Design the gear that drives the input of a robot's waist reducer. Take the reducer's input flange as datum.

- Flange: Ø96, with a spigot of Ø69.96 standing 7 mm high and six M5 threads on a Ø84 circle. A cable tube rises through its Ø62 bore and must stay clear.
- Driving pinion: module 2, 34 teeth, 20° pressure angle, axis 138 mm away. Its teeth run from 1 mm below the datum to 19 mm above it.
- Room: a round chamber, Ø250 up to 25 mm above the datum.
- Load: the motor gives 40 N m at its peak. The gear turns at up to 1,070 rpm, both ways, in oil.

The pair may have 0.16 mm of backlash, shared equally. Quantity: 100 a year.

With the axes 138 mm apart and module 2, the two gears have 138 teeth together, which leaves 104 for this one. Its tip diameter is 212 mm.

At the motor's peak the teeth carry 40 / 0.034 = 1,180 N. I make them 18 mm wide, so the 20 mm pinion overlaps them by 1 mm at each end. Bending stress is about 1,180 / (18 × 2 × 0.45) = 73 N/mm². That is low for 42CrMo4, and the flanks are induction hardened against wear.

A full disc would only add weight and inertia. The middle is turned down to a web 8 mm thick inside Ø180, which leaves 11.5 mm of rim under the tooth roots. The screw heads lie in this recess, below the rim.

The bore is ground to Ø70 for the spigot. The web is 1 mm thicker than the spigot is high, so the spigot ends below the web's face. The screw heads, Ø8.5, stay 2.8 mm outside the spigot and clamp only the web. Each tooth is thinned by 0.08 mm.

The model, in CadQuery:

```python
"""Waist wheel."""

import math
import cadquery as cq

LEAD = 0.5  # lead-in chamfer
BACKLASH = 0.08  # off the thickness of each spur tooth: 0.16 in a pair, of which the pilots' play can take 0.05
CLEAR = {3: 3.4, 4: 4.5, 5: 5.5, 6: 6.6, 8: 9, 10: 11, 12: 13.5}


def polar(radius, angle):
    return (radius * math.cos(math.radians(angle)), radius * math.sin(math.radians(angle)))


def circle_of(count, d):
    return [polar(d / 2, 360 * k / count) for k in range(count)]


WAIST_GEARS = (2, 34, 104)
WAIST_WHEEL_SCREWS = circle_of(6, 84)


def half_tooth(module, count, radius, thinned=BACKLASH):
    """Half the angle that a 20 degree involute tooth spans at a radius."""
    pressure = math.radians(20)
    roll = math.acos(min(1, module * count / 2 * math.cos(pressure) / radius))
    at_pitch = (math.pi / 2 - thinned / module) / count
    return math.degrees(at_pitch + math.tan(pressure) - pressure - math.tan(roll) + roll)


def tip_d(module, count):
    return module * (count + 2)


def teeth(module, count, start, end):
    """A spur gear's toothed body, with a tooth on +x."""
    tip = tip_d(module, count) / 2
    root = tip - 2.25 * module
    middle = (root + tip) / 2
    at_root, at_middle, at_tip = (half_tooth(module, count, r) for r in (root, middle, tip))
    rim = cq.Workplane("XY", origin=(0, 0, start)).moveTo(*polar(root, -at_root))
    for k in range(count):
        turn = 360 * k / count
        if k:
            rim = rim.lineTo(*polar(root, turn - at_root))
        rim = (
            rim.threePointArc(polar(middle, turn - at_middle), polar(tip, turn - at_tip))
            .threePointArc(polar(tip, turn), polar(tip, turn + at_tip))
            .threePointArc(polar(middle, turn + at_middle), polar(root, turn + at_root))
        )
    return rim.close().extrude(end - start)


result = (
    teeth(*WAIST_GEARS[::2], 0, 18)
    .faces(">Z")
    .workplane(origin=(0, 0, 18))
    .cboreHole(70, 180, 10)
    .edges(cq.selectors.NearestToPointSelector((0, 0, 18)))
    .chamfer(LEAD)
    .edges(cq.selectors.NearestToPointSelector((0, 0, 0)))
    .chamfer(LEAD)
    .faces("<Z")
    .workplane(origin=(0, 0, 0))
    .pushPoints(WAIST_WHEEL_SCREWS)
    .hole(CLEAR[5])
)
```
